Shows a spindle's angle and passes the crank's torque to it. Depths count rearwards from the index ring's rear face.
- Index ring: a 65.97 mm spigot, 1.5 mm high, centres the dial; four M5 threads on a 58 mm circle at 30, 90, 150 and 270 degrees take M5 x 12 screws.
- Upright: rear face at 4 mm, with a reading line that starts at 43 mm radius.
- Felt ring: 84 x 70 x 3 mm, on a ledge at 2.3 mm, to be squeezed by about a quarter.
- Crank: 34 mm eye, 13 mm thick, from 37 mm. It is pinched on, and an M3 set screw halfway along, at 155 degrees, keys it.
- Work of 30 mm must pass through and out behind.
- Torque 6.2 N m; coolant and grit.
- Readable to 1 degree, with every 15 degrees marked. 300 a year.

Dial and hub are one turned piece of C45, because a joint between them would have to carry the 6.2 N m again. It is turned from both ends, drilled, engraved and satin chromed against coolant.

The rim is 86 mm across and meets the reading line, which spaces the degree marks 0.75 mm apart. The scale lies on a cone, sloping towards the user. Marks are 2 mm long, 4 mm at every fifth degree and 6 mm at every fifteenth, all 0.3 mm deep for a pointed cutter.

A 70 mm boss runs inside the felt, and the flange behind it stands 0.5 mm off the upright, pressing the felt to 2.2 mm. The screw heads sink 5.5 mm and leave 3.5 mm of metal under them.

The 30.2 mm bore and the crank's eye leave a neck wall of 1.9 mm. The set screw's pocket therefore goes only 1 mm into it. A 40 mm shoulder stops the crank.

CAD program (CadQuery, mm):

```python
"""Dial; z runs rearwards along its axis, and the index ring's rear face lies at z = 28."""

from math import cos, radians, sin, tan
import cadquery as cq

M5 = 5
CLEAR = {M5: 5.5}  # ISO 273 medium
CBORE = {M5: 9.5}
PLAY = 0.03
EDGE = 0.5
UP_T = 32
BRG_W = 13
SPACER_T = 2.5
CAP_T = 3.5
FELT_ID = 70
RIB_Z = CAP_T + BRG_W
FACE_GAP = 0.5
BORE = 30.2
INDEX_T = 9
TEETH = 24
SPIGOT_D = 66
INDEX_Z = RIB_Z + SPACER_T
DIAL_D, DIAL_FACE_D, DIAL_RIM_Z, DIAL_Z = 86, 68, 33.5, 37
DIAL_CIRCLE, DIAL_SCREWS, DIAL_CBORE = 58, (30, 90, 150, 270), 5.5
HUB_D, HUB_Z, NECK_D = 40, 65, 34
TICK_DEPTH, TICK_LONG, TICK_FIFTH, TICK_SHORT = 0.3, 6, 4, 2
DIAL_SEAT_Z, DIAL_BACK_Z = INDEX_Z + INDEX_T, UP_T + FACE_GAP
DIAL_BOSS_Z = DIAL_SEAT_Z - 1.2
DIAL_SLOPE = (DIAL_Z - DIAL_RIM_Z) / ((DIAL_D - DIAL_FACE_D) / 2)
CRANK_T = 13
CRANK_SET_ANGLE = 155
CRANK_SET_L = 4
SET_POCKET_D = 3.2
END_Z = HUB_Z + CRANK_T


def polar(r, angle):
    return r * cos(radians(angle)), r * sin(radians(angle))


def on_circle(d, angles):
    return [polar(d / 2, a) for a in angles]


def tick(start, end):
    """An engraved 60 degree line between two points of a face that looks up."""
    half = TICK_DEPTH * tan(radians(30))
    run = cq.Vector(*end) - cq.Vector(*start)
    vee = (
        cq.Workplane(cq.Plane(origin=start, xDir=(0, 0, 1), normal=(run.x, run.y, 0)))
        .polyline([(-TICK_DEPTH, 0), (TICK_DEPTH, -2 * half), (TICK_DEPTH, 2 * half)])
        .close()
    )
    return cq.Solid.extrudeLinear(vee.val(), [], run)


def dial_ticks():
    """Start and end of each degree's tick, with a long one at every index step."""
    for angle in range(360):
        length = TICK_SHORT if angle % 5 else TICK_FIFTH if angle % (360 // TEETH) else TICK_LONG
        yield [(*polar(DIAL_D / 2 - inward, angle), DIAL_RIM_Z + inward * DIAL_SLOPE) for inward in (-EDGE, length)]


dial = (
    cq.Workplane("XZ")
    .polyline([
        (BORE / 2, DIAL_SEAT_Z), (SPIGOT_D / 2, DIAL_SEAT_Z), (SPIGOT_D / 2, DIAL_BOSS_Z), (FELT_ID / 2, DIAL_BOSS_Z),
        (FELT_ID / 2, DIAL_BACK_Z), (DIAL_D / 2, DIAL_BACK_Z), (DIAL_D / 2, DIAL_RIM_Z), (DIAL_FACE_D / 2, DIAL_Z),
        (HUB_D / 2, DIAL_Z), (HUB_D / 2, HUB_Z), ((NECK_D - PLAY) / 2, HUB_Z), ((NECK_D - PLAY) / 2, END_Z),
        (BORE / 2, END_Z),
    ])
    .close()
    .revolve(360, (0, 0, 0), (0, 1, 0))
)
dial = (
    dial.copyWorkplane(cq.Workplane("XY", origin=(0, 0, DIAL_Z)))
    .pushPoints(on_circle(DIAL_CIRCLE, DIAL_SCREWS))
    .cboreHole(CLEAR[M5], CBORE[M5], DIAL_CBORE)
)

# the crank's set screw keys into this pocket
crank_set = cq.Plane(
    origin=(*polar(HUB_D / 2, CRANK_SET_ANGLE), HUB_Z + CRANK_T / 2),
    xDir=(0, 0, -1),
    normal=(*polar(1, CRANK_SET_ANGLE), 0),
)
dial = dial.copyWorkplane(cq.Workplane(crank_set)).hole(SET_POCKET_D, CRANK_SET_L)

ticks = [tick(*ends) for ends in dial_ticks()]
dial = dial.cut(cq.Compound.makeCompound(ticks))

result = dial
```
